In each cell of an electrolyser stack this seal closes the water side, between a 0.2 mm membrane and a flat metal plate that hard layers 67.6 mm square hold 1.85 mm apart; it must hold 3 bar at up to 75 °C yet take only a small share of the 10 kN clamp, and a matching seal backs the membrane from the far side. From the centre, 6 mm passages cross at (−23, −44), where 60 mL/min of water must enter the cell, at (23, 44), where it leaves with oxygen, and at (−23, 44), which carries hydrogen and must stay shut; eight locating tubes of 10 mm diameter stand at the corners and mid-sides of a 92 mm square, and a jig bar runs in a slot 6 mm wide at the right, centred at height 23 with its floor at 51.5. The plate is 111 mm square, and 17,000 seals are needed a year.

A flat sheet squeezed all over would eat the clamp, so only narrow raised lines seal. That calls for a moulded part: silicone, compression moulded, flat on the membrane side.

The frame is 1.65 mm thick and stays 0.2 mm clear of the plate. A bead 1.5 mm wide rises to 2.25 mm and runs round the window and all three passages. In the 1.85 mm gap it is squeezed 0.4 mm, or 18%.

A pad 3 mm long crosses the way between each passage and the window. The hydrogen pad is plain and shuts it. The two water pads have three grooves each, 1.2 mm wide, above a 0.8 mm floor that carries the membrane. As fitted they are 1.05 mm deep, 3.8 mm² together, so water moves at about 0.3 m/s, and faster at the pads, where squeezed rubber narrows them. The pads are short so that most of this rubber can spread along the passage and the grooves stay open.

The 68 mm window leaves 0.2 mm a side round the hard layers. The notch allows one orientation only.

The part in FreeCAD (millimetres):

```python
"""Anode gasket."""

import math

import FreeCAD as App
import Part
from FreeCAD import Vector

BOLT_PITCH = 46
SLEEVE_HOLE = 10.5
PORT_X, PORT_Y = BOLT_PITCH / 2, 44
CORNERS = [(i * BOLT_PITCH, j * BOLT_PITCH) for i, j in ((1, 1), (-1, 1), (-1, -1), (1, -1))]
SIDES = [(i * BOLT_PITCH, j * BOLT_PITCH) for i, j in ((0, 1), (-1, 0), (0, -1), (1, 0))]
BOLTS = CORNERS + SIDES
INLET, OUTLET, HYDROGEN = PORTS = [(i * PORT_X, j * PORT_Y) for i, j in ((-1, -1), (1, 1), (-1, 1))]
GASKET, GASKET_R = 109, 12
MANIFOLD = 6
KEY_X, KEY_Y, KEY_W, KEY_R = 51.5, 23, 6, 1  # a notch keys each of the cells' layers to the bar of the stacking jig
FELT_T = 0.4
WINDOW = 68
WINDOW_R = 2
COARSE_T, MEDIUM_T, FINE_T = 0.8, 0.4, 0.25  # the three expanded meshes of a pack
HALF_CELL = COARSE_T + MEDIUM_T + FINE_T + FELT_T  # pack and felt carry the clamp load and set this gap
GASKET_T = HALF_CELL - 0.2  # the flat frame stays clear of the plate
BEAD_LAND, BEAD_W, BEAD_R, BEAD_TOP = 1.2, 1.5, 0.4, HALF_CELL + 0.4  # drawn free: 18% squeeze
PAD_L = 3  # short, so that the squeezed rubber spreads along the passage and leaves the grooves open
PAD_Y = WINDOW / 2 + BEAD_LAND + PAD_L / 2
GROOVES, GROOVE_W, GROOVE_PITCH, GROOVE_FLOOR = 3, 1.2, 2.2, 0.8


def rounded_square(side, radius, z=0):
    """A closed wire around the origin."""
    h = side / 2
    c = h - radius
    up = Vector(0, 0, 1)
    return Part.Wire([
        Part.makeCircle(radius, Vector(c, c, z), up, 0, 90),
        Part.makeLine(Vector(c, h, z), Vector(-c, h, z)),
        Part.makeCircle(radius, Vector(-c, c, z), up, 90, 180),
        Part.makeLine(Vector(-h, c, z), Vector(-h, -c, z)),
        Part.makeCircle(radius, Vector(-c, -c, z), up, 180, 270),
        Part.makeLine(Vector(-c, -h, z), Vector(c, -h, z)),
        Part.makeCircle(radius, Vector(c, -c, z), up, 270, 360),
        Part.makeLine(Vector(h, -c, z), Vector(h, c, z)),
    ])


def layer_sketch(side, radius, bolt_hole=SLEEVE_HOLE):
    """A rounded square with the bolt holes."""
    holes = [Part.Wire(Part.makeCircle(bolt_hole / 2, Vector(x, y, 0))) for x, y in BOLTS]
    return Part.makeFace([rounded_square(side, radius)] + holes, "Part::FaceMakerBullseye")


def make_cell_layer(side, radius, thickness):
    """With the manifolds and the notch; the notches of a stack line up to one groove."""
    layer = layer_sketch(side, radius).extrude(Vector(0, 0, thickness))
    cutters = [Part.makeCylinder(MANIFOLD / 2, thickness, Vector(x, y, 0)) for x, y in PORTS]
    cutters.append(Part.makeBox(side, KEY_W, thickness, Vector(KEY_X, KEY_Y - KEY_W / 2, 0)))
    layer = layer.cut(cutters)
    notch_edges = [
        e for e in layer.Edges
        if e.BoundBox.ZLength > thickness / 2 and abs(e.CenterOfMass.y - KEY_Y) < KEY_W
    ]
    return layer.makeFillet(KEY_R, notch_edges)


def sealed_room(margin):
    """The window and its passages to the three manifolds, grown by a margin."""
    z = GASKET_T
    height = Vector(0, 0, BEAD_TOP - GASKET_T)
    room = Part.Face(rounded_square(WINDOW + 2 * margin, WINDOW_R + margin, z)).extrude(height)
    r = MANIFOLD / 2 + margin
    passages = []
    for x, y in PORTS:
        a, b = Vector(x - r, 0, z), Vector(x + r, 0, z)
        c, d = Vector(x + r, y, z), Vector(x - r, y, z)
        end = Part.Arc(c, Vector(x, y + math.copysign(r, y), z), d).toShape()
        outline = Part.Wire([Part.makeLine(a, b), Part.makeLine(b, c), end, Part.makeLine(d, a)])
        passages.append(Part.Face(outline).extrude(height))
    return room.multiFuse(passages).removeSplitter()


fed = [INLET, OUTLET]

gasket = make_cell_layer(GASKET, GASKET_R, GASKET_T)
bead = sealed_room(BEAD_LAND + BEAD_W).cut(sealed_room(BEAD_LAND))
gasket = gasket.fuse(bead).removeSplitter()
gasket = gasket.makeFillet(BEAD_R, [e for e in gasket.Edges if e.CenterOfMass.z > BEAD_TOP - 0.001])

pad_w = MANIFOLD + 2 * BEAD_LAND + BEAD_W
pads = [
    Part.makeBox(pad_w, PAD_L, BEAD_TOP, Vector(x - pad_w / 2, math.copysign(PAD_Y, y) - PAD_L / 2, 0))
    for x, y in PORTS
]
gasket = gasket.multiFuse(pads).removeSplitter()

grooves = []
for x, y in fed:
    for i in range(GROOVES):
        groove_x = x + (i - (GROOVES - 1) / 2) * GROOVE_PITCH
        corner = Vector(groove_x - GROOVE_W / 2, y / 2 - PORT_Y / 2, GROOVE_FLOOR)
        grooves.append(Part.makeBox(GROOVE_W, PORT_Y, BEAD_TOP, corner))
gasket = gasket.cut(grooves)

window = Part.Face(rounded_square(WINDOW, WINDOW_R)).extrude(Vector(0, 0, BEAD_TOP))
gasket = gasket.cut(window).removeSplitter()

result = gasket
Part.show(result)
```
